- Carries the controls and sockets at the rear of a mobile robot.
- Units, by thread and head diameter: emergency stop 22/40 mm, main switch and brake release 22/28 each, voltmeter 26/30, charge and host sockets 16/19 each, accessory socket 20/23.
- The three 22 mm units have contact blocks behind, 30 mm wide and 36 mm high.
- It sits in a recess 304 × 78 mm, on a steel frame with a 276 × 44 mm window. From the recess's centre, the frame has M4 threads at x = 0 and ±138, y = ±29.5 mm.
- A foam gasket lies between panel and frame.
- Gloved hands strike the stop button, and turn it to release it; the main switch and the brake release are rotary; plugs are pulled daily.
- Dust and splashing water, IP54.
- 100 a year.

Seven units and a 44 mm high window leave one sensible layout: a single row along the middle. The contact blocks then pass through the window with 4 mm above and below.

The emergency stop sits in the centre, where a hand finds it first. The two switches stand 44 mm to either side, which leaves 10 mm between their heads and the stop's. The charge socket and the voltmeter follow on the left, the host and accessory sockets on the right.

The plate is 2 mm 5052-H32 aluminium. Each unit clamps it with its own ring nut, and the frame supports it close above and below the row, so a blow on the button bends it little. At 298 × 72 mm it has 3 mm of air all round in the recess.

Each unit's opening is laser-cut 0.3 mm over its thread. In plain circles, only the ring nut's grip would keep the stop and the two switches from turning with the hand. These three openings therefore each have a notch at the top for the unit's key, 3.2 mm wide and reaching 24.1 mm from the opening's lower edge. Six 4.5 mm holes take the screws that squeeze the gasket. The panel is powder-coated.

CAD program (FreeCAD, mm):

```python
"""Control panel."""

import FreeCAD as App
import Part
from FreeCAD import Vector

SIDES = (1, -1)
CLEAR = {3: 3.4, 4: 4.5, 5: 5.5, 6: 6.6, 8: 9, 10: 10.5}  # clearance holes
PANEL = (298, 72, 2)
PANEL_SCREW = (138, 29.5)
PANEL_SCREWS = [(k * PANEL_SCREW[0], e * PANEL_SCREW[1]) for k in (-1, 0, 1) for e in SIDES]
PANEL_UNITS = {  # x as seen facing the heads, thread, head, head's height, depth behind
    "charge": (-122, 16, 19, 6, 16), "voltmeter": (-84, 26, 30, 4, 24), "switch": (-44, 22, 28, 22, 18), "stop": (0, 22, 40, 32, 18),
    "release": (44, 22, 28, 22, 18), "host": (82, 16, 19, 6, 16), "accessory": (122, 20, 23, 6, 16)}
KEY_NOTCH = (3.2, 24.1)  # keeps the 22 mm units from turning: width, reach from the opening's lower edge

p = Part.makeBox(*PANEL, Vector(-PANEL[0] / 2, -PANEL[1] / 2, 0))
corners = [e for e in p.Edges if e.BoundBox.ZLength > PANEL[2] / 2]
p = p.makeFillet(5, corners)

for x, y in PANEL_SCREWS:
    p = p.cut(Part.makeCylinder(CLEAR[4] / 2, PANEL[2] + 2, Vector(x, y, -1)))

for x, thread, *_ in PANEL_UNITS.values():
    p = p.cut(Part.makeCylinder((thread + 0.3) / 2, PANEL[2] + 2, Vector(x, 0, -1)))
    if thread == 22:
        p = p.cut(Part.makeBox(KEY_NOTCH[0], KEY_NOTCH[1] - (thread + 0.3) / 2, PANEL[2] + 2,
                               Vector(x - KEY_NOTCH[0] / 2, 0, -1)))

result = p
Part.show(result)
```
